A return spring is loaded into a bronze barrel from below, after the housing round it has been closed. This piece shuts the barrel and carries the spring. Heights are from the barrel's lower face.

- Barrel: tapped M6.5 × 0.5 for 4.7 mm.
- Spring: 5.8 mm outside, 1 mm wire. Its foot must stand at +3.2 mm. Load 22.5 to 54 N, 250,000 times.
- Access: a 7.5 mm hole in the housing, in line with the barrel. Nothing may reach lower than −2.5 mm, where the mounting plate begins.
- Turned home with a 3 mm hexagon key against the spring, and removable for a new spring.
- It must stop positively on the barrel, so that the preload needs no setting.
- Made 800 times a year.

The load is small and the shape is round, so free-cutting steel 11SMnPb30 from the lathe is enough. It is blackened against rust.

A head 7.2 mm across stops on the barrel and still passes the 7.5 mm access hole. At 1 mm thick it stays 1.5 mm inside the housing. The body is 3.2 mm long and so sets the spring's foot without adjustment.

An undercut of 5.7 mm diameter and 0.9 mm width beneath the head lets the thread finish cleanly and the head seat flat. About 1.95 mm of full thread remains, or four turns, for 54 N. The 0.35 mm start chamfer leaves an end face of 5.8 mm, as wide as the spring.

The hexagon socket is broached 2 mm deep. The drilled hole goes 0.5 mm deeper to take the chips.

The part in OpenSCAD (millimetres):

```openscad
// Spring plug.

$fn = 96;

EDGE = 0.2;
DRILL_POINT = 140;
PLUG_THREAD = 6.5;
PLUG_L = 3.2;
PLUG_HEAD_D = 7.2;
PLUG_HEAD_H = 1;
// the two ends of its thread
PLUG_START = 0.35;
PLUG_RELIEF_D = 5.7;
PLUG_RELIEF_W = 0.9;
PLUG_KEY = 3;
PLUG_KEY_SLIP = 3.05;
PLUG_SOCKET = 2;
PLUG_CHIP_ROOM = 0.5;
eps = 0.01;

function point_height(diameter) = diameter / 2 / tan(DRILL_POINT / 2);

// Origin on the face that is screwed against the barrel
module plug_body() {
    rotate_extrude()
        polygon([
            [0, -PLUG_HEAD_H],
            [PLUG_HEAD_D / 2 - EDGE, -PLUG_HEAD_H],
            [PLUG_HEAD_D / 2, -PLUG_HEAD_H + EDGE],
            [PLUG_HEAD_D / 2, 0],
            [PLUG_RELIEF_D / 2, 0],
            [PLUG_RELIEF_D / 2, PLUG_RELIEF_W],
            [PLUG_THREAD / 2, PLUG_RELIEF_W],
            [PLUG_THREAD / 2, PLUG_L - PLUG_START],
            [PLUG_THREAD / 2 - PLUG_START, PLUG_L],
            [0, PLUG_L]
        ]);
}

// Socket for a 3 mm hexagon key
module socket() {
    drilled = PLUG_SOCKET + PLUG_CHIP_ROOM;

    rotate_extrude()
        polygon([
            [0, -eps],
            [PLUG_KEY / 2, -eps],
            [PLUG_KEY / 2, drilled],
            [0, drilled + point_height(PLUG_KEY)]
        ]);
    translate([0, 0, -2 * eps])
        cylinder(r = PLUG_KEY_SLIP / 2 / cos(30), h = PLUG_SOCKET + 2 * eps, $fn = 6);
}

difference() {
    plug_body();
    translate([0, 0, -PLUG_HEAD_H])
        socket();
}
```
